The motor needs a rating plate of its own, because it is also sold as a spare without the pump. An electrician reads it years later to choose the connection and set the overload relay: eight lines of data, with both voltages and their currents.

It sits on the motor's shell, a painted steel tube of 168 mm outside diameter and 202 mm length, on the side away from the conduit box. Free for it is the area from 5° to 65° above the horizontal through the axis, and from 5 to 197 mm from the fan end.

The shell may reach about 80 °C. The plant room brings condensation and occasional splashes, and the plate gets wiped. Nothing loads it. Quantity: 3,000 a year, one per motor.

The data must outlast wiping, damp and 80 °C, so I choose aluminium sheet rather than a printed label. It is 5052-H32, 0.5 mm thick, laser-cut and glued on. The data are engraved in the metal, because ink would wear off it as it does off a label.

The plate is 100 mm along the shaft and 40 mm across. Eight lines at 4.5 mm pitch leave 2 mm at top and bottom. Its long side follows the shell's straight direction, so only the short side has to curve.

That curve is rolled in, to the shell's radius of 84 mm. A flat plate would stand off by 84 - √(84² - 20²) = 2.4 mm at its long edges, and the glue would have to hold it down against its own spring for the motor's whole life. The corners are rounded to 3 mm, so that none is left sharp to catch a cloth.

The part in FreeCAD (millimetres):

```python
"""Motor plate. The motor's rating plate, curved to the shell, with its middle on +X.

Z is the motor's axis, and z = 0 is the middle of the plate's length. On the motor, +X points 20 degrees
above the horizontal, away from the conduit box, and z = 0 lies 102 mm from the shell's fan end.
"""

import FreeCAD as App
import Part
from FreeCAD import Vector

MOTOR_D = 168
MOTOR_PLATE = (100, 40, 3)
MOTOR_PLATE_THICK = 0.5
MOTOR_R = MOTOR_D / 2

length, width, corner_r = MOTOR_PLATE

# Rounded block along +X
block = Part.makeBox(MOTOR_D, width, length, Vector(0, -width / 2, -length / 2))
block = block.makeFillet(corner_r, [e for e in block.Edges if e.BoundBox.XLength > MOTOR_R])

# Shell with its seam on -X, clear of the plate
base = Vector(0, 0, -MOTOR_D / 2)
outer = Part.makeCylinder(MOTOR_R + MOTOR_PLATE_THICK, MOTOR_D, base)
inner = Part.makeCylinder(MOTOR_R, MOTOR_D, base)
for cylinder in (outer, inner):
    cylinder.rotate(Vector(0, 0, 0), Vector(0, 0, 1), 180)

plate = block.common(outer).cut(inner)

result = plate.removeSplitter()
Part.show(result)
```
